A vacuum pump's shaft is driven at 36,500 rpm by a two-pole magnet, 24 mm long, inside a titanium sleeve of 39.6 mm outside diameter; this part is the fixed core round it, carrying a three-phase winding of 0.5 mm wire in twelve slots. The magnet puts an estimated 0.6 T into the core's bore across a 0.3 mm running gap. The core is held in an 84 mm aluminium bore, where it must stay tight at 80 °C and shed its heat, and at angles from one common mark it must let a 3 mm aligning rod through at 37.5 mm radius and 22.5°, and bundles of leads at 135° and 225°, inside spacer rings of 79 mm bore. Yearly need: 600.

The field turns over 608 times a second, so losses in the iron matter. Eddy loss grows with sheet thickness squared: 0.35 mm sheet would lose (0.35/0.2)² = 3 times as much as the 0.2 mm sheet used. The laminations are stamped and bonded into a 21 mm stack, which the magnet overhangs by 1.5 mm at each end.

Twelve teeth 4.5 mm wide collect the field from a 10.5 mm pitch at the bore: 0.6 × 10.5/4.5 = 1.4 T. A two-pole field returns through the yoke, so that is 12 mm thick. Where the 4.5 mm lead slots cut it, 7.5 mm remains: 0.6 × 20.1/7.5 = 1.6 T, high but still usable.

The tooth tips widen into shoes 1.5 mm thick. The 2.2 mm openings between them let the wire in, and the shoes then hold the winding off the shaft.

The outside is 0.048 mm oversize in radius. At 80 °C the aluminium gains 0.029 mm on the steel, so the core stays tight and passes its heat on.

CAD program (CadQuery, mm):

```python
"""Motor core."""

import cadquery as cq

PLAY = 0.05
CORE_SHRINK = 0.048
AIR_GAP = 0.3
TARGET_R = 19.8
MOTOR_L = 24
OVERHANG = 1.5  # of the magnet beyond each face of the core
CORE_R = 42
SLOT_R = 21.6
TOOTH_W = 4.5
LACING_R = 30
KEY_PLACE = cq.Location((0, 0, 0), (0, 0, 1), 22.5) * cq.Location((37.5, 0, 0))
KEY_D = 3
DUCT_R = 36.75
DUCT_L = 13
DUCT_W = 4.5
SIGNAL_ANGLE = 135
POWER_ANGLE = 225
target = MOTOR_L
poles = 12
width = TOOTH_W
yoke = LACING_R
shoes = True

length = target - 2 * OVERHANG
tooth_end = yoke + 0.5  # teeth run a little into the yoke

stack = cq.Workplane("XY").circle(CORE_R + CORE_SHRINK).circle(yoke).extrude(length)
teeth = (
    cq.Workplane("XY")
    .polarArray((TARGET_R + tooth_end) / 2, 180 / poles, 360, poles)
    .rect(tooth_end - TARGET_R, width)
    .extrude(length)
)
stack = stack.union(teeth)

if shoes:
    slots = cq.Workplane("XY").polarArray(SLOT_R, 0, 360, poles).rect(4, 2.2).extrude(length)
    stack = stack.union(cq.Workplane("XY").circle(SLOT_R).extrude(length)).cut(slots)

bore = cq.Workplane("XY").circle(TARGET_R + AIR_GAP).extrude(length)
ducts = (
    cq.Workplane("XY")
    .polarArray(DUCT_R, SIGNAL_ANGLE, POWER_ANGLE - SIGNAL_ANGLE, 2)
    .slot2D(DUCT_L, DUCT_W, 90)
    .extrude(length)
)
key = cq.Workplane("XY").pushPoints([KEY_PLACE]).circle(KEY_D / 2 + PLAY).extrude(length)

result = stack.cut(bore).cut(ducts).cut(key)
```
